- Keeps dust and floor water out of a forklift wheel's bearings; comes off for service.
- Datum: the hub's outer end face, square to the axle.
- The hub there is a flat ring, 92 mm inside and 163 mm outside, with three M6 threads, 12 mm deep, equally spaced on a 124 mm circle.
- Behind the face, a fixed bolt head comes within 1 mm of it while the hub turns.
- The tyre's side stands 4 mm proud of the face, and its band starts at 165 mm diameter. The closing piece itself, screw heads apart, should stay inside the tyre's side.
- No load but splashes and the odd kick; up to 1.5 m/s on a 254 mm tyre.
- 300 a year.

A flat disc is enough, and it has to be flat: with the bolt head 1 mm behind the face, any inward dish would rub.

It is laser-cut from 3 mm S235, which leaves it 1 mm inside the tyre's side; only the button heads stand further out. At 150 mm diameter it laps the hub's flat ring by 29 mm all round and stays clear of the tyre's band. It also leaves 13 mm from each screw's centre to the edge.

The three holes are 6.6 mm, cut with the outline, so the disc needs no drilling. Tumbling takes off the sharp edge before powder coating, since fitters handle it at each bearing check. A pressed or moulded cap would need a tool and close the hub no better.

CAD program (CadQuery, mm):

```python
"""Hub cap."""

import cadquery as cq

CAP_D, CAP_T, CAP_PCD = 150, 3, 124
CLEAR = {3: 3.4, 4: 4.5, 5: 5.5, 6: 6.6, 8: 9, 10: 11, 12: 13.5, 16: 17.5}

result = (
    cq.Workplane("XY")
    .circle(CAP_D / 2)
    .polarArray(CAP_PCD / 2, 50, 360, 3)
    .circle(CLEAR[6] / 2)
    .extrude(CAP_T)
)
```
